- Purpose: keeps fingers and clothing off the unused end of a pump shaft that turns at 950 rpm.
- Datum: the flat outer face of the bearing cover, 87 mm across, on the shaft's axis.
- Shaft: reaches 46 mm out; 25 mm in diameter for the first 9 mm, then 20 mm.
- Cover hub: 42 mm in diameter, 4 mm high.
- Fixing points: two opposite M6 screws of the cover, 37.5 mm from the axis, with washers 11.5 mm across. Two more such screws, at right angles to these, must stay free.
- Free room: 80 mm out from the cover.
- Surroundings: spray, detergent, knocks in handling.
- 5,000 a year.

Nothing should reach the shaft from the side or the end, so the guard is a closed cone. It is drawn from 1 mm DC01 sheet in four draws with one anneal, trimmed and chromed against the spray. The taper, from 48 to 26.5 mm outside, helps it off the punch.

It stands 51 mm high. That leaves 4 mm beyond the shaft's end and about 3 mm round it; the wide root clears the 42 mm hub.

The flange is 63 mm across, which just passes the washers of the two free screws. Two ears reach out under the other pair and stop 42.5 mm from the axis, inside the cover's edge. Their 7 mm slots are open at the end, because a closed hole would leave a strip of only 1.5 mm there.

CAD program (FreeCAD, mm):

```python
"""Shaft guard."""

import FreeCAD as App
import Part
from FreeCAD import Vector
from math import cos, radians, sin, sqrt

BOSS_D = 87
BOLT_CIRCLE = 75
GUARD_T, GUARD_H, GUARD_BASE, GUARD_TIP, GUARD_R, GUARD_FLANGE, GUARD_EAR, GUARD_SLOT = 1, 51, 48, 26.5, 4, 63, (42.5, 7.5), 7
SIDES = (-1, 1)


def guard_form(inset, reach):
    """The drawn cone on a flange out to the radius reach: its outside, or with inset its inside."""
    side = inset * sqrt(1 + ((GUARD_BASE - GUARD_TIP) / 2 / GUARD_H) ** 2)
    root, tip = (GUARD_BASE / 2 - side, GUARD_T - inset), (GUARD_TIP / 2 - side, GUARD_H - inset)
    points = [(0, -10), (reach, -10), (reach, root[1]), root, tip, (0, tip[1]), (0, -10)]
    profile = Part.Face(Part.makePolygon([Vector(x, 0, z) for x, z in points]))
    form = profile.revolve(Vector(0, 0, 0), Vector(0, 0, 1), 360)
    for edge_r, fillet_r in ((root[0], GUARD_R + inset), (tip[0], GUARD_R - inset)):
        rim = [e for e in form.Edges if isinstance(e.Curve, Part.Circle) and abs(e.Curve.Radius - edge_r) < 1e-5]
        form = form.makeFillet(fillet_r, rim)
    return form


touch = (GUARD_FLANGE / 2 * cos(radians(50)), GUARD_FLANGE / 2 * sin(radians(50)))

# Flange outline: an ear with an open slot on each side, joined by arcs
outline = []
for side in SIDES:
    start, corner_1, mouth_1, end_1, bottom, end_2, mouth_2, corner_2, stop, crown, following = [
        Vector(side * x, side * y, 0)
        for x, y in (
            (touch[0], -touch[1]),
            (GUARD_EAR[0], -GUARD_EAR[1]),
            (GUARD_EAR[0], -GUARD_SLOT / 2),
            (BOLT_CIRCLE / 2, -GUARD_SLOT / 2),
            (BOLT_CIRCLE / 2 - GUARD_SLOT / 2, 0),
            (BOLT_CIRCLE / 2, GUARD_SLOT / 2),
            (GUARD_EAR[0], GUARD_SLOT / 2),
            GUARD_EAR,
            touch,
            (0, GUARD_FLANGE / 2),
            (-touch[0], touch[1]),
        )
    ]
    outline += Part.makePolygon([start, corner_1, mouth_1, end_1]).Edges
    outline.append(Part.Arc(end_1, bottom, end_2).toShape())
    outline += Part.makePolygon([end_2, mouth_2, corner_2, stop]).Edges
    outline.append(Part.Arc(stop, crown, following).toShape())

flange = Part.Face(Part.Wire(outline)).extrude(Vector(0, 0, GUARD_H))
corners = [
    e
    for e in flange.Edges
    if abs(abs(e.CenterOfMass.x) - GUARD_EAR[0]) < 1e-5 and abs(e.CenterOfMass.z - GUARD_H / 2) < 1e-5
]
flange = flange.makeFillet(1.5, corners)

guard = guard_form(0, BOSS_D).cut(guard_form(GUARD_T, BOSS_D)).common(flange).removeSplitter()

result = guard
Part.show(result)
```
